The eyes of a small desk robot are drawn on an OLED, and this part covers them. We need 300 a year.

- With the display off, the window should look dark; with it on, the eyes must read clearly.
- It sits in a pocket of 25.6 x 14.6 mm with R2.3 corners, 1.4 mm deep in printed PLA, behind a lip round a 17 x 9 mm window. All are centred on one axis.
- A 0.1 mm adhesive frame with a 17.8 x 9.8 mm opening holds it to the back of the lip.
- The display's glass lies 2.1 mm behind the lip. A soft dust seal needs about 1 mm of that.
- A fingertip pushes on it with 30 N, and the glass must not be touched.

Take the 2.1 mm behind the lip, subtract the adhesive and the seal, and 1 mm is left for the pane. Tinted acrylic of that thickness is enough, but the adhesive frame alone is not. The finger pushes the pane off the lip, so the frame's 175 mm² are pulled at 30 / 175 = 0.17 MPa, and harder at the opening's edge, while tape is commonly allowed less than 0.1 MPa. The 0.3 mm gap round the pane is therefore filled with epoxy at assembly, level with the pane's back, and left to set before the display goes in. On 75 mm of edge, 1 mm high, it sees 30 / 75 = 0.4 MPa on average. If only 10 mm of each long edge, beside the fingertip, carry the push, it sees 30 / 20 = 1.5 MPa, and epoxy holds about 2 MPa or more on acrylic and PLA. That leaves little to spare, so the first pane glued in should be pushed with 30 N before the others follow.

Even if the frame then peels, the pane is held at its long edges, 14 mm apart. A strip 10 mm wide, about a fingertip, pressed over the window's 9 mm, sees 30 × (14 / 4 − 9 / 8) × 6 / 10 = 43 MPa, against about 70 MPa for acrylic. It bends by about 0.6 mm, and the glass is 1 mm away.

The tint hides the dark display, while the lit pixels shine through.

The outline is 25 x 14 mm with R2 corners, 0.3 mm inside the pocket all round. That leaves 4 mm behind the lip at the sides and 2.5 mm above and below, of which the adhesive takes 3.6 and 2.1 mm. It is a flat shape with no holes, laser-cut with its protective film on, so the faces stay free of scratches until assembly.

CAD program (build123d, mm):

```python
"""Pane."""

from build123d import *

# The outline stays 0.3 inside the pocket all round, and the gap is filled with epoxy
PANE_W = 25
PANE_H = 14
PANE_R = 2
PANE_T = 1
thickness = PANE_T
opening = None

with BuildPart() as sheet:
    with BuildSketch():
        RectangleRounded(PANE_W, PANE_H, PANE_R)
        if opening:
            RectangleRounded(*opening, mode=Mode.SUBTRACT)
    extrude(amount=thickness)

result = sheet.part
```
